A belt on one side of a robot's wrist has to drive a strain-wave reducer on the other side. The shaft that crosses runs through a hollow spindle that turns at its own speed. Positions are from the wrist's middle plane: plus toward the belt, minus toward the reducer.

- Torque is 1.9 N m at the motor's own peak, at up to 6,500 rpm. The belt then pulls the pulley sideways with 120 N.
- The spindle has a bore of 8.6 mm and ends at +51.
- In the spindle's mouth sit a needle bearing without an inner ring, for a 7.938 mm (5/16 inch) shaft, from +39.9 to +51, and a lip seal just behind it, from +35.9.
- The pulley is pressed on. It has a bore of 17.96 mm JS7 and a groove 1.7 mm deep for a 3 × 3 × 8 mm key, and sits from +51.5 to +63.
- The reducer's wave generator has a 7.938 mm bore with a flat, from −20 to −30. It has its own ball bearing and takes an M4 screw from its far side.
- 1,500 a year.

The spindle's bore and the needle bearing fix the stem at 7.938 mm, which leaves 0.33 mm all round. At 1.9 N m a solid stem sees 16 T / πd³ = 19 MPa. The tip is weaker, with its flat and thread: taken as a tube of 6.3 mm outside and 4 mm inside, it sees 45 MPa. The belt pulls 11.8 mm beyond the middle of the needle bearing, which bends the stem with 1.4 N m, or 29 MPa. All this is little for 42CrMo4, so strength is no concern.

Needles run directly on the shaft, and so does the seal's lip. That calls for a hard, ground track. 42CrMo4 is turned, hardened by induction along the track only, and then ground. The rest stays tough and easy to tap.

The tip ends at −30 and has a flat 11 mm long and 0.8 mm deep to drive the wave generator. An M4 thread in its end face draws the two together, so the generator's ball bearing carries this end.

At +51.5 the stem steps up to 18 mm for the pulley, 0.5 mm clear of the spindle's end. This seat is 11.5 mm long, ground to js6, with a slot for the key. The press of 0.04 mm alone keeps the pulley from creeping along it. The whole shaft is 93 mm long.

The part in CadQuery (millimetres):

```python
"""A5 input shaft."""

import math
import cadquery as cq

PITCH = {4: 0.7}
DRILL_POINT = 140

PULLEY_FACE = 10.5
PULLEY_RIM = 1
PULLEY_WIDTH = PULLEY_FACE + PULLEY_RIM
ROD_D = 7.938
KEY, KEY_LENGTH, KEY_GRIP = 3, 8, 0.02  # DIN 6885 A, slots P9
PULLEY_SEAT_D = 18
OUTER_PULLEY = 51.5
GEAR_FLAT = 0.8
INPUT_SHAFT_TIP, INPUT_FLAT, INPUT_SHAFT_END = 30, 11, OUTER_PULLEY + PULLEY_WIDTH
A5_UNIT_START = 20
WAVE_LENGTH = 13
SCREW_D, SCREW_LENGTH = 4, 12
SCREW_GRIP = A5_UNIT_START + WAVE_LENGTH - INPUT_SHAFT_TIP
EDGE = 0.3


def seat_start(d, z, edge=EDGE):
    return [(d / 2 - edge, z), (d / 2, z + edge)]


def seat_end(d, z, edge=EDGE):
    return [(d / 2, z - edge), (d / 2 - edge, z)]


def spin(profile):
    """Revolves a profile of (radius, height) about the z axis."""
    return cq.Workplane("XZ").polyline(profile).close().revolve(360, (0, 0, 0), (0, 1, 0))


INPUT_SHAFT_PROFILE = [
    (0, -INPUT_SHAFT_TIP),
    *seat_start(ROD_D, -INPUT_SHAFT_TIP),
    (ROD_D / 2, OUTER_PULLEY),
    (PULLEY_SEAT_D / 2, OUTER_PULLEY),
    *seat_end(PULLEY_SEAT_D, INPUT_SHAFT_END),
    (0, INPUT_SHAFT_END),
]
shaft = spin(INPUT_SHAFT_PROFILE)

# The floor of the key's slot looks outward from the z axis; its x points up.
key_seat = cq.Plane(
    origin=((PULLEY_SEAT_D - KEY) / 2, 0, OUTER_PULLEY + PULLEY_WIDTH / 2),
    xDir=(0, 0, 1),
    normal=(1, 0, 0),
)
key_slot = cq.Workplane(key_seat).slot2D(KEY_LENGTH, KEY - KEY_GRIP).extrude(KEY)

# The driving flat of the seat
flat = (
    cq.Workplane("XY")
    .box(ROD_D, 2 * ROD_D, INPUT_FLAT + 2, centered=(False, True, False))
    .translate((ROD_D / 2 - GEAR_FLAT, 0, -INPUT_SHAFT_TIP - 2))
)

# The tapped hole in the tip, with its tap drill
thread_depth = math.ceil(SCREW_LENGTH - SCREW_GRIP + 1.5 * PITCH[SCREW_D])
pilot_d = round(SCREW_D - PITCH[SCREW_D] + 0.01, 1)
pilot_depth = thread_depth + 2 * PITCH[SCREW_D]
point_depth = pilot_depth + pilot_d / 2 / math.tan(math.radians(DRILL_POINT / 2))
thread = spin([
    (0, 0),
    (SCREW_D / 2, 0),
    (SCREW_D / 2, thread_depth),
    (pilot_d / 2, thread_depth),
    (pilot_d / 2, pilot_depth),
    (0, point_depth),
]).translate((0, 0, -INPUT_SHAFT_TIP))

result = shaft.cut(key_slot).cut(flat).cut(thread)
```
